The middle length of deck on a toy submarine ties two side covers together and carries the tower. Datum: nose on the hull's axis; x aft, z up, mm.

- Lies on an oval hull, 30 x 32, from x 24.3 to a grille that begins at x 47.7. The grille has a round rim, radius 10 about x 55.2, raised 0.4.
- Straddles the covers' ribs: together 7.9 wide, tops at z 16.95.
- Tube bosses: holes 1.75 across and 2.1 deep at x 28.5 and 43, tops at z 17.
- Tower: lens-shaped, x 29.7 to 53.7, standing on z 18.2. Its hollow is 18.9 x 4.6 and must be shut watertight from below, also where it overhangs the grille.
- Tower load: 20 N sideways at z 25.
- Air from the flooded deck ahead must pass through to the grille.
- Yearly need: 200,000.

The awkward demand is the tower, which reaches 6 mm past the deck's end yet must be closed below. A lens-shaped spigot, 1.2 mm high, rises from the roof into the tower's hollow with 0.05 mm for glue. Over the deck it is a rim. Past the end it becomes a solid plate that overhangs the grille by about 3 mm, so one piece shuts the whole chamber.

Below, the deck is an inverted channel in moulded ABS, with 1 mm flanks that grip the covers' ribs and a 1.2 mm roof. Two 1.6 mm pegs enter the tube's bosses. If they alone took the 20 N at the tower's middle, x 41.7, the aft one would bear 18 N of it, a shear of 9 MPa; the tipping is left to the glue and the ribs.

Vents 2.4 mm wide run through both end walls right up to the roof, so no bubble stays under it. The gate is on top of the spigot, where the tower hides its mark.

CAD program (build123d, mm):

```python
"""Deck. The middle length of the deck, with two pegs, and a spigot that shuts the whole tower from below."""

import math
from build123d import *

WIDTH = 30
HULL_Y, HULL_Z = WIDTH / 2, 16  # half axes of the oval middle body
BOW_X = 22.5
BAND_X = 70.5
WALL, COVER_WALL, CAP_WALL, RIB = 1.2, 1.1, 1, 1
DRAFT = 1.5
GAP, LEAD_IN = 0.05, 0.3  # glue gap and play between mouldings, on each side; chamfer on spigots and bores
LINE_W = 0.45
LINE_D = 0.2
DECK_LINES = (26, 27.7)
DUCT_X = 55.2
PEG_XS = (28.5, 43)
PEG_D = 1.6
PEG_L = 1.8
DECK_Z = 18.2
DECK_Y = 5
DECK_FOOT = 15
DECK_SEAM = 24.2
GRILLE_HALF = 7.5
DECK_NOTCH_Z = 15.7
RIM_R, RIM_H = 10, 0.4  # the raised rim round the upper grille
ROOF_Z, VENT_W = DECK_Z - WALL, 2.4  # air leaves all lengths of the deck along their roof, through their end walls, into the upper grille
TOWER_X0 = 29.7
TOWER_X1 = 53.7
TOWER_Y = 3.4
TOWER_EDGE_R = 0.5
TOWER_SPIGOT = 1.2
SIDES = (-1, 1)
FAR = 30  # reaches past the hull on every side
TOUCH = 0.02  # play of a part that lies on its seat


def slope(angle):
    return math.tan(math.radians(angle))


def across(x):
    return Plane.YZ.offset(x)


def level(z):
    return Plane.XY.offset(z)


def block(x0, x1, y0, y1, z0, z1):
    return Solid.make_box(abs(x1 - x0), abs(y1 - y0), abs(z1 - z0), Plane((min(x0, x1), min(y0, y1), min(z0, z1))))


def rod(start, end, d, end_d=None):
    """A cylinder from point to point, or a cone if its far end has another diameter."""
    way = Vector(end) - Vector(start)
    plane = Plane(start, z_dir=way)
    return Solid.make_cone(d / 2, end_d / 2, way.length, plane) if end_d else Solid.make_cylinder(d / 2, way.length, plane)


def barrel(x0, x1, inset=0, end_inset=None):
    """The oval middle body from x0 to x1, an inset under the skin; it tapers if the inset at x1 differs."""
    with BuildPart() as body:
        with BuildSketch(across(x0)):
            Ellipse(HULL_Y - inset, HULL_Z - inset)
        if end_inset is None:
            extrude(amount=x1 - x0)
        else:
            with BuildSketch(across(x1)):
                Ellipse(HULL_Y - end_inset, HULL_Z - end_inset)
            loft(ruled=True)
    return body.part


def ring_line(x, y0=-FAR, y1=FAR):
    return block(x - LINE_W / 2, x + LINE_W / 2, y0, y1, -FAR, FAR)


def ridge(x0, x1, half, top, inset=0, blend=0, crown=0):
    """A straight length of deck or keel with drafted flanks; a blend sweeps their feet into the hull."""
    up = math.copysign(1, top)
    flank = lambda z: half - inset - (z - DECK_FOOT) * slope(DRAFT)
    crest, root = abs(top) - inset, 11
    eaves = crest - flank(crest) * slope(crown)
    with BuildPart() as body:
        with BuildSketch(across(x0)) as section:
            with BuildLine():
                if blend:
                    foot = HULL_Z * math.sqrt(1 - ((half + blend) / HULL_Y) ** 2) - 2 * GAP
                    knee = foot + 1.7 * blend
                    Polyline((0, up * crest), (flank(eaves), up * eaves), (flank(knee), up * knee))
                    TangentArc((flank(knee), up * knee), (half + blend, up * foot), tangent=(slope(DRAFT), -up))
                    Polyline((half + blend, up * foot), (half + blend, up * root), (0, up * root))
                else:
                    Polyline((0, up * crest), (flank(eaves), up * eaves), (flank(root), up * root), (0, up * root))
                mirror(about=Plane.YZ)
            make_face()
            if crown:
                chamfer([v for v in section.vertices() if abs(abs(v.Y) - eaves) < TOUCH], LINE_D)
        extrude(amount=x1 - x0)
    return body.part


def lens(inset=0, tip=TOWER_EDGE_R):
    """The tower's plan: two arcs that meet in rounded edges."""
    half, w = (TOWER_X1 - TOWER_X0) / 2 - TOWER_EDGE_R, TOWER_Y - TOWER_EDGE_R
    centre = (half**2 - w**2) / (2 * w)
    with BuildSketch() as plan:
        for s in SIDES:
            with Locations(Pos((TOWER_X0 + TOWER_X1) / 2, s * centre) * Rot(Z=90 * s)):
                Circle(centre + TOWER_Y - inset, mode=Mode.ADD if s < 0 else Mode.INTERSECT)
        fillet([plan.vertices().sort_by(Axis.X)[k] for k in (0, -1)], tip)
    return plan.sketch


def tower_chamber(inset):
    """The part of the tower's plan that lies over the deck, an inset inside it."""
    with BuildSketch() as plan:
        add(lens(inset))
        split(bisect_by=across(DUCT_X - GRILLE_HALF - inset), keep=Keep.BOTTOM)
    return plan.sketch


def grille_rim(gap=0):
    """The hull, raised within the upper grille's rim."""
    with BuildPart() as rim:
        add(barrel(BOW_X, BAND_X, -RIM_H - gap))
        add(rod((DUCT_X, 0, 0), (DUCT_X, 0, FAR), 2 * (RIM_R + gap)), mode=Mode.INTERSECT)
    return rim.part


def deck_vent(x0, x1):
    return block(x0, x1, -VENT_W / 2, VENT_W / 2, 0, ROOF_Z)


def channel(x0, x1, half, top, roof=CAP_WALL):
    """A length of deck or keel, hollow, that straddles the ribs of both covers."""
    with BuildPart() as cap:
        add(ridge(x0, x1, half, top))
        chamfer([e for e in cap.edges() if abs(e.center().Z) > HULL_Z - 2 * RIB and e.center().X < x1 - RIB], LINE_D)
        add(ridge(x0 + CAP_WALL, x1 - CAP_WALL, half, top - math.copysign(roof - CAP_WALL, top), CAP_WALL), mode=Mode.SUBTRACT)
        add(barrel(x0, x1, -GAP), mode=Mode.SUBTRACT)
    return cap.part


with BuildPart() as deck:
    add(channel(DECK_SEAM + 2 * GAP, DUCT_X - GRILLE_HALF, DECK_Y, DECK_Z, WALL))
    add([grille_rim(2 * GAP), block(0, DECK_LINES[0], -FAR, FAR, 0, DECK_NOTCH_Z)], mode=Mode.SUBTRACT)
    add([deck_vent(0, PEG_XS[0]), deck_vent(PEG_XS[1], DUCT_X)], mode=Mode.SUBTRACT)
    add(ring_line(DECK_LINES[0]).cut(ridge(0, DUCT_X, DECK_Y, DECK_Z, LINE_D - GAP)), mode=Mode.SUBTRACT)
    add(ring_line(DECK_LINES[1]) & block(0, DUCT_X, -FAR, FAR, DECK_Z - LINE_D + GAP, FAR), mode=Mode.SUBTRACT)
    with BuildSketch(level(DECK_Z)):
        add(lens(COVER_WALL + GAP))
        add(tower_chamber(2 * COVER_WALL + GAP), mode=Mode.SUBTRACT)
    extrude(amount=TOWER_SPIGOT)
    chamfer(deck.faces().sort_by(Axis.Z)[-1].outer_wire().edges(), LINE_D)
    for x in PEG_XS:
        tip = ROOF_Z - PEG_L
        add([rod((x, 0, ROOF_Z), (x, 0, tip + LEAD_IN), PEG_D), rod((x, 0, tip + LEAD_IN), (x, 0, tip), PEG_D, PEG_D - 2 * LEAD_IN)])

result = deck.part
```
